Two AA cells power the display of an indoor ski trainer, and the owner changes them through the back of its case. From the centre of the opening, which is 62 mm wide and 36 mm high with 3 mm corners, there are 2.3 mm pilot holes for tapping screws 36 mm to each side. The case's back is flat there. A 9 mm hole for a plug, centred 28 mm to one side and 30 mm down, must stay free. The part closes the opening, keeps the cells in when the display is knocked, and is made 15,000 times a year.

Cells are changed seldom, so two screws do the job: no thin clip can break, and a knock cannot spring the cover open.

The cover is a flat ABS plate, 2 mm thick, that lies on the outside of the case. It measures 82 × 42 mm and so laps the opening by 10 mm at the ends, where the screws are, and by 3 mm above and below. Its lower edge ends 4.5 mm short of the plug hole.

Two 3.2 mm holes clear the 2.9 mm tapping screws and keep 3.4 mm of plastic outside them. Corners are rounded to 5 mm. The edges slope 3 degrees, which frees the plate from a simple two-part injection mould and softens the step on the case.

The part in CadQuery (millimetres):

```python
"""Battery cover."""

import cadquery as cq

WALL = 2
DOOR_BOSSES = [(-36, 0), (36, 0)]


def tray(width, length, height, corner, draft=1):
    """A drafted block with round corners."""
    outline = cq.Sketch().rect(width, length).vertices().fillet(corner)
    return cq.Workplane("XY").placeSketch(outline).extrude(height, taper=draft)


result = (
    tray(82, 42, WALL, 5, 3)
    .faces(">Z")
    .workplane(origin=(0, 0, 0))
    .pushPoints(DOOR_BOSSES)
    .hole(3.2)
)
```
